Please design the upper, hinged member of a wheelchair's legrest. Datum is the knee axis, with the legrest hanging straight down.

A 20 mm cross bar on the knee axis carries it. Inside it runs a 30 mm square tube with the footplate. Retracted, that tube's guide plug reaches to 34 below the knee axis. It travels 112 further down and needs a plastic bush at the mouth, held against pulling out. An actuator pushes on a pin 50 behind the member's centre line and 46 below the axis. A calf plate is fixed on its front.

Fixed brackets leave a radius of 28 round the knee axis for its top end. The worst load is a rider who puts 600 N on the footplate's front edge, 245 ahead of the centre line. That bends the member with up to 147 N m. It must be cheap: 3,000 a year.

A square slide wants a square housing, which also keeps the footplate from turning. Stock box section 40 x 40 x 2 in S235 leaves 36 inside, so there are 3 mm a side for the plastic bush. It only has to be sawn, drilled and tapped.

Bending is mild: 147 N m on 3,470 mm³, with the corners rounded, is 42 MPa. The 20 mm hole for the knee bar goes through the two side walls near their middle, where bending hardly stresses them.

The tube runs from 16 above the knee axis to 251 below. Its upper corners then swing at a radius of 26, inside the 28 allowed. At full travel the slide's upper plug and the mouth bush still span 105 mm, which keeps the footplate steady. Two small tapped holes, 12 mm above the mouth, take M3 screws that hold the bush. The flat faces give the actuator's lugs and the calf plate a place to be welded.

The model, in CadQuery:

```python
"""Leg tube. x points forward, z up; the knee axis runs along y through x = 160, z = 454."""

import cadquery as cq

KNEE = (160, 454)
LEG_TUBE, LEG_Z, KNEE_BAR = (40, 2), (203, 470), (20, 176)
GLIDE_SCREW = (KNEE[0], LEG_Z[0] + 12)  # its tip stands in a hole of the glide


def square(size, corner, z0, z1):
    """A square bar about the legrest's axis."""
    return (
        cq.Workplane("XY", origin=(KNEE[0], 0, z0))
        .rect(size, size)
        .extrude(z1 - z0)
        .edges("|Z")
        .fillet(corner)
    )


def box_section(size, wall, z0, z1):
    return square(size, 2 * wall, z0, z1).cut(square(size - 2 * wall, wall, z0, z1))


def make_leg_tube():
    tube = box_section(*LEG_TUBE, *LEG_Z)
    for d, point in ((KNEE_BAR[0], KNEE), (3, GLIDE_SCREW)):
        tube = tube.cut(
            cq.Workplane("XZ").moveTo(*point).circle(d / 2).extrude(LEG_TUBE[0], both=True)
        )
    return tube


result = make_leg_tube()
```
